Keep weld spatter and knocks off a servomotor that sticks out sideways from a robot's shoulder. The cover must come off without disturbing the motor.

Measure outward from the motor's mounting face, and up, front and rear from its axis:
- Motor: 174 mm square, 232 long overall.
- Plugs: on the rear side, 160 to 200 out, within 44 above and below the axis, reaching 135 to the rear. Their cables leave toward the mounting face and must stay accessible.
- Mounting: an Ø236 iron disc, flush with the mounting face, with three M6 holes: 106 up at 28 to the front and to the rear, and 108 up in the middle.

The motor needs air, and water must not collect. The shoulder starts and stops hard all day. Nothing else stands near. 400 covers a year.

All the fixing points are at one end, so the cover is a hood hung from a tab. It is 2 mm DC01, laser-cut and folded, since 400 a year don't pay for a press tool.

The tab stands up from the roof and takes the three screws in 7 mm holes. The roof runs 5 mm above the motor, where a rubber pad can carry the hood's free length. Sloping shoulders join it to the front and rear walls and stiffen it. The end wall clears the motor by 10 mm.

The rear wall is cut away from 210 out to the mounting end, below 48 above the axis, so the plugs pass through it and can be reached. The underside is open but for a short return at the outer end, which lets heat and water out.

The model, in CadQuery:

```python
"""Cover of the shoulder motor (J2). The motor's axis is the x axis, and its mounting face lies at x = -95.
Outward is -x, rear is +y and up is +z."""

import math
import cadquery as cq

SHEET = 2
RADIUS = 1  # inside a bend
J2_MOTOR_X = -95
J2_COVER_SCREWS = [(-28, 106), (0, 108), (28, 106)]
SEAM = 3.2  # a flange ends this far from a box's corner

end, mouth, top, eave, front, rear = -339, J2_MOTOR_X - SHEET, 94, 89, -121, 126
a, b = end + SEAM, mouth - SEAM
outer = RADIUS + SHEET


def block(x, y, z):
    """A box between two levels on each axis."""
    return cq.Workplane(origin=(x[0], y[0], z[0])).box(x[1] - x[0], y[1] - y[0], z[1] - z[0], centered=False)


def bend(x, z, side, half_width):
    """A quarter bend about (x, z): below and in front of it for side 1, above and behind it for side -1."""
    c = side * math.sqrt(0.5)
    return (
        cq.Workplane("XZ", origin=(x, 0, z))
        .moveTo(side * outer, 0)
        .threePointArc((c * outer, -c * outer), (0, -side * outer))
        .lineTo(0, -side * RADIUS)
        .threePointArc((c * RADIUS, -c * RADIUS), (side * RADIUS, 0))
        .close()
        .extrude(half_width, both=True)
    )


# Top, sides and bottom flange
skin = (
    cq.Workplane("YZ", origin=(a, 0, 0))
    .polyline([(-92, -92), (rear, -92), (rear, 64), (eave, top), (-eave, top), (front, 64), (front, -63)])
    .close()
    .extrude(b - a)
    .edges("|X")
    .fillet(outer)
    .faces("<X or >X")
    .shell(-SHEET)
    .cut(block((a, b), (-48, rear), (-92, -63)))
    .cut(block((-245, b), (front, 0), (-92, -52)))
    .cut(block((-305, b), (0, rear), (-92, 48)))  # open over the plugs
)

# The flat of the top runs on to the bends at the end and the mouth
flat_front = -eave + outer * math.tan(math.atan2(top - 64, -eave - front) / 2)
flat_rear = eave - outer * math.tan(math.atan2(top - 64, rear - eave) / 2)
end_strip = block((end + outer, a), (flat_front, flat_rear), (top - SHEET, top))
tongue = block((b, mouth - RADIUS), (-50, 50), (top - SHEET, top))

end_wall = (
    cq.Workplane("YZ", origin=(end, 0, 0))
    .polyline([(eave - SEAM, top - outer), (rear - 2, 61), (rear - 2, -63), (eave, -92),
               (-eave, -92), (front + 2, -62), (front + 2, 61), (SEAM - eave, top - outer)])
    .close()
    .extrude(SHEET)
)

mouth_wall = (
    cq.Workplane("YZ", origin=(mouth, 0, 0))
    .polyline([(-50, top + RADIUS), (50, top + RADIUS), (50, 108), (25, 117), (-25, 117), (-50, 108)])
    .close()
    .pushPoints(J2_COVER_SCREWS)
    .circle(7 / 2)
    .extrude(SHEET)
)

result = (
    skin
    .union(end_strip)
    .union(bend(end + outer, top - outer, -1, eave - SEAM))
    .union(end_wall)
    .union(tongue)
    .union(bend(mouth - RADIUS, top + RADIUS, 1, 50))
    .union(mouth_wall)
)
```
